The hub joins a compass needle to its jewel bearing. Heights are from the pivot's tip, where the jewel rests. The sapphire jewel is 3 mm across and 1.6 mm high, and its cup touches the tip 1.1 mm above the jewel's underside. The pivot is 1.4 mm thick from 3 mm below the tip downward. The glass lies 1.4 mm above the tip. A needle 0.4 mm thick, with a 3.55 mm hole in a 7.4 mm eye, must hang with its top face 3.1 mm below the tip. The assembly has to lean 7 degrees any way without rubbing, and must fall back onto its point after being carried upside down. It weighs about a gram, must be non-magnetic and stays in view under the glass. 20,000 a year.

Both joints are made by moving the hub's own metal, so I turn it from C260 brass, which is non-magnetic and soft enough to burnish and flare. The body is 5.6 mm across and 3.8 mm high, with two shallow grooves round it.

The jewel drops into a 3.05 mm seat from above, and a 0.2 mm lip is burnished over it to a 2.6 mm opening. Below, a 3.5 mm neck passes through the needle and is flared to 4.2 mm.

The top stands 0.7 mm above the pivot's tip, which leaves 0.7 mm to the glass. The bore reaches 3.8 mm down the pivot. Upside down, the hub can only fall 0.7 mm, so the pivot stays in the bore and the hub drops back onto the point.

The bore is 2.4 mm. That gives 0.5 mm round the 1.4 mm stem, enough for 7 degrees at the bore's lower end. Turning seat, bore and neck in one chucking keeps the needle centred.

The model, in CadQuery:

```python
"""Hub. z = 0 is the shoulder that rests on the needle's top face, 3.1 mm below the pivot's tip; +z is up."""

import cadquery as cq

NEEDLE_T = 0.4
HUB_D, HUB_H, HUB_CHAMFER = 5.6, 3.8, 0.2
HUB_GROOVE_D, HUB_GROOVE_W, HUB_GROOVES = 5, 0.5, (0.8, 2.1)
HUB_NECK_D, HUB_FLARE = 3.5, (4.2, 0.3)  # staked under the needle
HUB_LIP = (2.6, 0.2)  # burnished over the jewel: opening, thickness
JEWEL_D = 3
JEWEL_H = 1.6
HUB_BORE, JEWEL_SEAT_D = 2.4, JEWEL_D + 0.05
JEWEL_SEAT = HUB_H - HUB_LIP[1] - JEWEL_H

hub = cq.Workplane("XY").circle(HUB_D / 2).extrude(HUB_H).faces(">Z").edges().chamfer(HUB_CHAMFER)
for z in HUB_GROOVES:
    groove = (
        cq.Workplane("XY", origin=(0, 0, z))
        .circle(HUB_D)
        .circle(HUB_GROOVE_D / 2)
        .extrude(HUB_GROOVE_W)
    )
    hub = hub.cut(groove)

neck = cq.Workplane("XY").circle(HUB_NECK_D / 2).extrude(-NEEDLE_T)
flare = cq.Workplane("XY", origin=(0, 0, -NEEDLE_T)).circle(HUB_FLARE[0] / 2).extrude(-HUB_FLARE[1])
hub = hub.union(neck).union(flare)

hub = hub.faces(">Z").workplane(origin=(0, 0, HUB_H)).cboreHole(HUB_BORE, HUB_LIP[0], HUB_LIP[1])
seat = cq.Workplane("XY", origin=(0, 0, JEWEL_SEAT)).circle(JEWEL_SEAT_D / 2).extrude(JEWEL_H)

result = hub.cut(seat)
```
